We need the plate that receives a door bolt in the floor, or in the head of the frame. It is let in flush, over a pocket. Datum: the centre of the plate's visible face, X along the wide side of the bolt.

The bolt's bar comes through square to the plate at the centre. It is 19.05 mm in X and 6.35 mm in Y, with 1.5 mm corners and a 0.8 mm bevel at the tip. Doors sag and installers err, so allow 3 mm each way in X; in Y keep the door from rattling more than about 1 mm each way. Pushing the door loads the plate with 2,224 N in Y, either way. Two No. 10 flat-head screws (82°, head 9.78 mm, shank 4.83 mm) hold it and must lie flush. Keep within 90 x 25 mm. People walk on it, it is mopped, and it should match bright brass. Some go on fire doors. Yearly need: 30,000.

A flat plate with a slot is a blanking job. I use 3.04 mm S355 strip, brass-plated: steel for the load and the fire.

The slot is 27 x 8.3 mm. That gives the bar 4.0 mm each way in X and 1.0 mm in Y. The plate is 76.2 x 20.3 mm, so 6 mm of steel stands on each long side of the slot, about twice the thickness, which pierces cleanly. If the bar bears at both edges of its flat, these sides see about 270 MPa with no help from the floor, against 355. Bearing in the middle would give about 410, so this needs a load test.

The screw holes are 54 mm apart, which leaves 8.5 mm between countersink and slot. They are 6.4 mm, with 82° countersinks 10 mm across, so the heads sit just below the face. The countersinks are cut after blanking and leave a 1 mm land underneath. Corners of plate and slot have 0.8 mm radii.

CAD program (CadQuery, mm):

```python
"""Flat strike. Origin: the middle of the underside; the visible face, the brief's datum, is at Z = STRIKE_T."""

import cadquery as cq

SINK_ANGLE = 82  # both seats take No. 10 flat-head screws, ASME B18.6: shank 4.83, head 9.78 across
CORNER_R = 0.8
STRIKE_T, STRIKE_HOLE_D, STRIKE_SINK_D = 3.04, 6.4, 10
SLOT_L, SLOT_W = 27, 8.3
FLAT_L, FLAT_W, FLAT_HOLE_PITCH = 76.2, 20.3, 54

slot = cq.Workplane("XY").rect(SLOT_L, SLOT_W).extrude(STRIKE_T).edges("|Z").fillet(CORNER_R)

strike = (
    cq.Workplane("XY")
    .rect(FLAT_L, FLAT_W)
    .extrude(STRIKE_T)
    .edges("|Z")
    .fillet(CORNER_R)
    .cut(slot)
    .faces(">Z")
    .workplane(origin=(0, 0, 0))
    .pushPoints([(-FLAT_HOLE_PITCH / 2, 0), (FLAT_HOLE_PITCH / 2, 0)])
    .cskHole(STRIKE_HOLE_D, STRIKE_SINK_D, SINK_ANGLE)
)

result = strike
```
